Three leads hang in loops between two truck frames that move 120 mm past each other, and something on the lifting frame must take their pull. It stands level on an upright wall. Measured along the wall from the first lead, and out from the wall's face, the leads pass at (0, 49), (36, 34) and (73, 18) mm. The first two use M20 x 1.5 cable glands, 25 mm across flats with 8 mm of thread; the third uses an M12 gland, 18 mm across flats with 7 mm. At the ends of the stroke the other frame comes within 74 mm of the wall. Allow for a 200 N tug by hand. 200 a year.

The threads decide the thickness, not the load. A tug of 200 N at 49 mm bends a plate 107 mm wide and 10 mm thick to about 5.5 MPa. But the larger glands have 8 mm of thread, and in 10 mm of steel they screw straight in, with no lock nuts to reach behind.

So it is a flat laser-cut piece of S235, 107 by 69 mm, tapped and welded to the wall along its long edge. It stands out 69 mm, which leaves 5 mm to the other frame at its closest. The outer corners are rounded to 8 mm, since loose cable moves near them.

The staggered holes keep the gland centres about 40 mm apart, enough for a spanner on each.

The model, in CadQuery:

```python
"""Cable tab."""

import cadquery as cq

WALL_Y = 222
POWER_X = -190
TAB_T = 10
CROSSINGS = {"plus": (20, 425, POWER_X - 18, 173), "minus": (20, 555, POWER_X + 18, 188), "sensors": (12, 600, -135, 204)}  # gland's thread, the lead's height at the other frame (not used here), x and y of the hole in the tab


def make_cable_tab():
    """Takes the pull of the three leads that hang between the frames.

    Drawn in the truck's x and y: the wall's face is y = 222, the tab stands out toward -y, and the first lead passes at x = -208. Its underside is z = 0.
    """
    left, right, front = POWER_X - 37, POWER_X + 70, CROSSINGS["plus"][3] - 20
    tab = (
        cq.Workplane("XY")
        .moveTo(left, front)
        .lineTo(right, front)
        .lineTo(right, WALL_Y)
        .lineTo(left, WALL_Y)
        .close()
        .extrude(TAB_T)
        .edges("|Z and <Y")
        .fillet(8)
    )
    for d, _, x, y in CROSSINGS.values():
        tab = tab.cut(cq.Workplane("XY").center(x, y).circle(d / 2).extrude(TAB_T))
    return tab


result = make_cable_tab()
```
